We need the moving part of a bypass valve for hydraulic oil, opening at 1.5 bar. Take its dirty-side face as zero, with the clean side positive. It closes on a 45 degree conical seat that widens from 38.8 mm at 0.5 mm to 40.2 mm at 1.2 mm, and a 5 mm hole running from -28 to -1 mm is there to guide it. A spring, 30 mm outside and 24 mm inside, pushes on its back at 3 mm and rests on a fixed floor at 41 mm. The part must move 10 mm and then stop on that floor, before the spring goes solid; the spring force rises from 184 to 268 N. The bore round it is 46 mm, and 250 mm² must stay free for the oil. Oil runs from -25 to +95 °C. Output is 30,000 a year.

Disc, guide and stop have to share one axis, so the poppet is a single moulding in PA6-GF30. The melt enters at the stem's tip, which keeps the sealing cone round and free of weld lines.

The disc is closed and 3 mm thick. Its 45 degree edge runs from 37.8 to 41.4 mm, so it overlaps the seat on both sides. At 41.4 mm it leaves about 315 mm² in the 46 mm bore.

The stem tapers from 4.7 to 4.3 mm and is 22 mm long. At full lift 11 mm of it is still in the hole, and the cone does the final centring as it closes.

On the back, a tube 23.2 mm in diameter guides the spring with 0.4 mm a side. It is 28 mm long and the floor is 38 mm away, so it ends the lift at 10 mm. A dimple opposite the stem avoids a thick spot that would sink.

The model, in CadQuery:

```python
"""Poppet."""

from math import radians, tan
import cadquery as cq

DRAFT = 0.75
ROOT_R = 1
LIFT = 10
POPPET_D, POPPET_T, POPPET_FACE_D, STEM_D, STEM_TIP_D, STEM_L = 41.4, 3, 37.8, 4.7, 4.3, 22
SPRING_D = 30
SPRING_WIRE = 3
SPRING_FITTED = 38
GUIDE_D, GUIDE_H, GUIDE_T = SPRING_D - 2 * SPRING_WIRE - 0.8, SPRING_FITTED - LIFT, 2.2  # a tube that guides the spring and ends the lift
SLOPE = tan(radians(DRAFT))


def turned(corners):
    """A half section through (radius, z) or (radius, z, corner radius), revolved about z."""
    points = [corner[:2] for corner in corners]
    section = cq.Sketch().polygon(points + points[:1])
    for r, z, radius in (corner for corner in corners if len(corner) == 3):
        section = section.reset().vertices(cq.selectors.NearestToPointSelector((r, z, 0))).fillet(radius)
    return cq.Workplane("XZ").placeSketch(section.reset()).revolve(360, (0, 0, 0), (0, 1, 0))


guide, lean, top = GUIDE_D / 2, SLOPE * GUIDE_H, POPPET_T + GUIDE_H
stem = [(0, -STEM_L), (STEM_TIP_D / 2, -STEM_L, ROOT_R / 2), (STEM_D / 2, 0, ROOT_R)]
disc = [(POPPET_FACE_D / 2, 0), (POPPET_D / 2, (POPPET_D - POPPET_FACE_D) / 2), (POPPET_D / 2, POPPET_T)]
tube = [(guide, POPPET_T, ROOT_R / 3), (guide - lean, top, ROOT_R / 2), (guide - GUIDE_T + lean, top), (guide - GUIDE_T, POPPET_T, ROOT_R)]
dimple = [(STEM_D / 2, POPPET_T), (STEM_D / 4, POPPET_T / 2), (0, POPPET_T / 2)]

result = turned(stem + disc + tube + dimple)
```
